The jet of a pool robot opens this flap, and when the jet stops the flap must close by itself, so that no water is drawn in there. Its seat is a flat face, the datum, round an opening of 27 mm radius that is cut off level 19 mm below the axis; a recess 2 mm deep surrounds the seat, 33.8 mm in radius, with flat sides 30.3 mm from the axis and a level foot 30 mm below it. The hinge is a 2 mm pin, 36 mm long, 25 mm below the axis and 3.3 mm in front of the seat, and a fixed block grips its middle 23 mm. The flap must open to 80° and no further, or it may not return. The jet pushes with about 5 N, the nozzle may be turned by 60° to either side, and 80,000 flaps a year work in water with fine grit.

Nothing but the water can close it, so the flap is polypropylene, lighter than water, and hinged low: it floats up to its seat. The lift is small, so the bores in its two ears have 0.25 mm of play on the pin for grit and free turning.

The leaf has a 33 mm radius and flat sides at 29.5 mm, just inside the recess. It is hollowed from behind to a 2 mm wall, with a narrow rim that seals round the opening. A crease up the middle and a half-round pad over the hinge shape the front.

A notch 23.6 mm wide clears the hinge block. The heel of each ear is rounded about the pin, then ends in a flat that meets the seat at 80°, so the stop needs no extra part.

The mould's parting steps along these heels, and a side pin cores each ear.

The model, in build123d:

```python
"""Outlet flap. Hinged at its lower edge and lighter than water, it rises shut when the jet stops.

Drawn shut: Z runs outward along the jet's axis, Y is up, and the seat lies at z = 182.
"""

import math
from build123d import *

DRAFT = 1
MOUTH = 184
FLAP_R = 33
FLAP_HALF = 29.5
FLAP_T = 2
FLAP_PROUD = 3.1
FLAP_CREASE = 1
HINGE_DROP = 25
HINGE_OUT = 1.3
HINGE_HALF = 11.5
HINGE_PIN = 2
HINGE_PLAY = 0.25
FLAP_OPEN = 80


def tan(degrees):
    return math.tan(math.radians(degrees))


def polar(radius, degrees):
    return radius * math.cos(math.radians(degrees)), radius * math.sin(math.radians(degrees))


def peg(d0, d1, z0, z1):
    """A round pin along Z, d0 across at z0 and d1 at z1."""
    if z1 < z0:
        d0, d1, z0, z1 = d1, d0, z1, z0
    return Solid.make_cylinder(d0 / 2, z1 - z0, Plane.XY.offset(z0)) if d0 == d1 else Solid.make_cone(d0 / 2, d1 / 2, z1 - z0, Plane.XY.offset(z0))


def rib(x0, x1, y0, y1, tip, root, draft=0.6):
    """A rib along Z with these sizes at its tip, drafted toward its root."""
    grow = tan(draft) * abs(root - tip)
    return Solid.make_loft([Wire.make_polygon([(x0 - g, y0 - g, z), (x1 + g, y0 - g, z), (x1 + g, y1 + g, z), (x0 - g, y1 + g, z)]) for g, z in ((0, tip), (grow, root))], True)


def tapered(sketch, z0, z1, draft=DRAFT):
    """A sketch at z0, drawn up or down to z1 and narrowing on the way."""
    face = sketch.faces()[0]
    face = face if face.normal_at().Z > 0 else -face
    solid = Solid.extrude_taper(face, (0, 0, abs(z1 - z0)), draft) if draft else Solid.extrude(face, (0, 0, abs(z1 - z0)))
    return (solid if z1 > z0 else solid.mirror(Plane.XY)).translate((0, 0, z0))


def across(points, y0, y1, radii=None):
    """An outline of (x, z) points drawn along Y; radii rounds the corners with those numbers."""
    with BuildPart() as prism:
        with BuildSketch(Plane.XZ.offset(-y1)) as outline:
            with BuildLine():
                Polyline(*points, close=True)
            make_face()
            for k, radius in (radii or {}).items():
                fillet(outline.vertices().sort_by_distance(points[k])[0], radius)
        extrude(amount=y1 - y0, dir=(0, -1, 0))
    return prism.part


def sideways(points, x0, x1, radii=None):
    """An outline of (y, z) points drawn along X."""
    return Rot(0, 0, 90) * across(points, -x1, -x0, radii)


def flap_outline(grow, foot):
    with BuildSketch() as outline:
        Circle(FLAP_R + grow)
        with Locations((0, -foot)):
            Rectangle(2 * (FLAP_HALF + grow), 70, align=(Align.CENTER, Align.MIN), mode=Mode.INTERSECT)
    return outline.sketch


HINGE = Pos(0, -HINGE_DROP, MOUTH + HINGE_OUT) * Rot(0, 90, 0)  # Z along the flap's pin
FLAP_SEAT = MOUTH - FLAP_T


def flap_heel():
    """What is cut off below the flap's ears: each rolls about the pin, and its flat meets the seat when the flap is fully open."""
    y, reach = -HINGE_DROP, FLAP_T + HINGE_OUT
    corner = (y - reach * tan(FLAP_OPEN / 2), FLAP_SEAT)
    toe = (corner[0] - polar(9, FLAP_OPEN)[0], FLAP_SEAT + polar(9, FLAP_OPEN)[1])
    return sideways([(y + 1, FLAP_SEAT), corner, toe, (-50, toe[1]), (-50, FLAP_SEAT - 1), (y + 1, FLAP_SEAT - 1)], -40, 40, {1: reach})


edge, notch, half = MOUTH + FLAP_PROUD, 3.7 - HINGE_DROP, HINGE_HALF + 0.3
creased = across([(-FLAP_HALF, FLAP_SEAT - 1), (FLAP_HALF, FLAP_SEAT - 1), (FLAP_HALF, edge), (0, edge + FLAP_CREASE), (-FLAP_HALF, edge)], -40, 40)
with BuildPart() as flap:
    add(tapered(flap_outline(0, FLAP_R - 1), FLAP_SEAT, edge + 2, 3) & creased)
    add(across([(-0.7, edge + FLAP_CREASE), (0, edge + FLAP_CREASE - 0.6), (0.7, edge + FLAP_CREASE)], -40, 40), mode=Mode.SUBTRACT)
    with BuildSketch(Plane.XY.offset(edge)):  # a half-round pad over the hinge
        with Locations((0, notch - 1)):
            Ellipse(half - 0.4, 18)
            Rectangle(30, 20, align=(Align.CENTER, Align.MAX), mode=Mode.SUBTRACT)
    extrude(amount=FLAP_CREASE + 0.5)
    add(tapered(flap_outline(-FLAP_T, -notch - FLAP_T), FLAP_SEAT, edge + 2, 3) & creased.translate((0, 0, -FLAP_T)), mode=Mode.SUBTRACT)
    add([rib(-half, half, -40, notch, FLAP_SEAT, edge + 3), flap_heel(), HINGE * peg(HINGE_PIN + HINGE_PLAY, HINGE_PIN + HINGE_PLAY, -FLAP_R, FLAP_R)], mode=Mode.SUBTRACT)

result = flap.part
```
